People will step on or tug the cable that trails from a child's powered leg brace. Design the piece that anchors cable and plug pair to the thigh upright, so that no pull reaches the thin leads.

Datum: the knee axis, x forward, y up.

- The upright is a flat bar, 19 mm wide, centred on x = 0, with one M3 thread at y = 58.75. Just below, a bracket 23.5 mm wide ends in a flat top at y = 55.
- Two mated connector hoods lie along x, centred on (−54, 67.5). Each is 34 mm long and 15 mm high, with a 10 mm round neck, 6 mm long, at its outer end.
- The cable's jacket is 14 mm thick. It ends at (−114, 78) and runs back and upward from there at 37°.
- The middle of hoods and jacket is 5 mm outward from the upright's face.

Cable ties 3.6 mm wide are at hand. It serves left and right legs, twenty a year.

A tug at the jacket has a lever of over 110 mm to a single M3 screw, so the piece must be stiff and mustn't turn. I mill it from 10 mm thick 7075, with the whole outline cut from one side.

Its foot lies on the upright and butts against the bracket's flat top. That contact stops it from turning downward about the screw.

The hoods lie in a bed 2.5 mm deep and 69.2 mm long, so its ends hold them lengthwise with 0.6 mm of play each way. A saddle beyond each end supports a neck, which is tied down on it.

A tail, 8 mm thick, runs on under the jacket for 24 mm at the same 37°. Two slots through it, 14 mm apart, take ties that grip the jacket itself, so a pull goes into the metal before it reaches a lead.

At 10 mm thick, its middle is 5 mm from the upright, in line with the hoods. It is symmetrical about that plane; turned over, it fits the other leg.

The model, in CadQuery:

```python
"""Connector clip. Turned over, it serves the other leg."""

import math
import cadquery as cq

CLEAR = {2.5: 2.9, 3: 3.4, 4: 4.5, 5: 5.5}
BRACKET_W = 23.5
BRACKET_TOP = 55
HOOD_L = 34
HOOD_T = 15
HOOD_NECK = 10
HOOD_FACE = -54
CLIP_W, CLIP_BAR, CLIP_PLAY, CLIP_R = 10, 5, 0.6, 1.6  # the cradle that the hoods are strapped into
STRAP_TIE_W = 3.6
JACKET_END, JACKET_TILT = (-114, 78), 37  # where the tether's leads leave its jacket
CLIP_TAIL, CLIP_TAIL_T, JACKET_TIES = 24, 8, (4, 18)  # the cradle's tail runs on under the jacket, which two ties hold down on it
TIE_EYE, TIE_EYE_WALL = 3.2, 2.6  # each tie passes through a slot in the tail
TETHER_D = 14


def tan(a):
    return math.tan(math.radians(a))


def plate(corners, thickness):
    """A plate through (x, y, corner radius), centred on the XY plane."""
    body = cq.Workplane("XY").polyline([c[:2] for c in corners]).close().extrude(thickness / 2, both=True)
    for x, y, r in corners:
        if r:
            body = body.edges("|Z").edges(cq.selectors.NearestToPointSelector((x, y, 0))).fillet(r)
    return body


CLIP_SCREW = (0, BRACKET_TOP + (CLIP_BAR + (HOOD_T - HOOD_NECK) / 2) / 2)
HOOD_Y = BRACKET_TOP + CLIP_BAR + HOOD_T / 2
JACKET = cq.Location((*JACKET_END, 0), (0, 0, 1), -JACKET_TILT)  # the jacket runs back along its -x


def cradle():
    """A cradle with a saddle under each neck and a tail under the tether's jacket; its foot lies on the thigh upright and butts against the bracket."""
    bed, saddle, reach, r = BRACKET_TOP + CLIP_BAR, HOOD_Y - HOOD_NECK / 2, HOOD_L + CLIP_PLAY, CLIP_R
    front = BRACKET_W / 2
    tail = [(*(JACKET * cq.Location((-CLIP_TAIL, -TETHER_D / 2 - down, 0))).toTuple()[0][:2], r) for down in (0, CLIP_TAIL_T)]
    roots = [(x + (y - height) / tan(JACKET_TILT), height, 2 * CLIP_W) for (x, y, _), height in ((tail[0], saddle), (tail[-1], BRACKET_TOP))]
    return plate([(front, BRACKET_TOP, r / 2), (front, saddle, r), (HOOD_FACE + reach, saddle, r / 4), (HOOD_FACE + reach, bed, r), (HOOD_FACE - reach, bed, r),
                  (HOOD_FACE - reach, saddle, r / 4), roots[0], *tail, roots[1]], CLIP_W)


def tie_eyes():
    return (
        cq.Workplane(cq.Plane(JACKET))
        .pushPoints([(-back, -(TETHER_D + TIE_EYE) / 2 - TIE_EYE_WALL) for back in JACKET_TIES])
        .slot2D(STRAP_TIE_W + TIE_EYE, TIE_EYE)
        .extrude(CLIP_W / 2, both=True)
    )


screw_hole = cq.Workplane("XY").center(*CLIP_SCREW).circle(CLEAR[3] / 2).extrude(CLIP_W / 2, both=True)

result = cradle().cut(tie_eyes()).cut(screw_hole)
```
